A slipping clutch protects the gearing of a robot's swinging arm. This part holds the clutch's disc spring compressed on the arm's steel tube.

- The tube is 70 mm across and has an external M70 × 1.5 thread.
- The spring (93 × 70.6 mm) bears on the part between 70.6 and 73.6 mm diameter, with 8.2 kN.
- Datum: the face that meets the spring. A fixed cover plate lies 6 mm behind it and must not be touched.
- An encoder head on that plate leaves a radius of 44.5 mm free.
- The load is set once on the bench, from the cover plate's side with the plate off.
- It runs in gear grease and turns with the tube.
- 160 a year.

The job is a ring that pulls 8.2 kN through a fine thread in 6 mm of length. I turn it from 42CrMo4 tube and blacken it.

It is 5 mm thick, which leaves 1 mm to the cover plate and gives 3.3 turns of M70 × 1.5. Taking half the thread's cylinder as metal, the shear is 8,200 / (π × 70 × 5 / 2) = 15 MPa, so a thicker ring gains nothing.

The outside is 85 mm, 2 mm clear of the encoder head. The nut is turned by a face pin spanner in four 3.5 mm holes on a 78 mm circle. They start at a radius of 37.25 mm, just outside the spring's contact at 36.8, so the spring bears on an unbroken face. Thread locker, put on the clean, grease-free thread before the load is set, keeps the nut from working loose. The outer edges have 0.3 mm chamfers.

The part in FreeCAD (millimetres):

```python
"""Clutch nut. The face that meets the spring is at z = 83; the cover plate lies toward -z, at z = 77."""

import math

import FreeCAD as App
import Part
from FreeCAD import Vector

NUT_Z = 78
NUT_W = 5
NUT_D = 85
TUBE_D = 70


def circle_of(d, count):
    angles = [2 * math.pi * k / count for k in range(count)]
    return [(d / 2 * math.cos(a), d / 2 * math.sin(a)) for a in angles]


piece = Part.makeCylinder(NUT_D / 2, NUT_W, Vector(0, 0, NUT_Z))
piece = piece.makeChamfer(0.3, [e for e in piece.Edges if isinstance(e.Curve, Part.Circle)])

bore = Part.makeCylinder(TUBE_D / 2, NUT_W + 2, Vector(0, 0, NUT_Z - 1))
holes = [Part.makeCylinder(3.5 / 2, NUT_W + 2, Vector(x, y, NUT_Z - 1)) for x, y in circle_of(78, 4)]  # for a face pin spanner

result = piece.cut([bore] + holes)
Part.show(result)
```
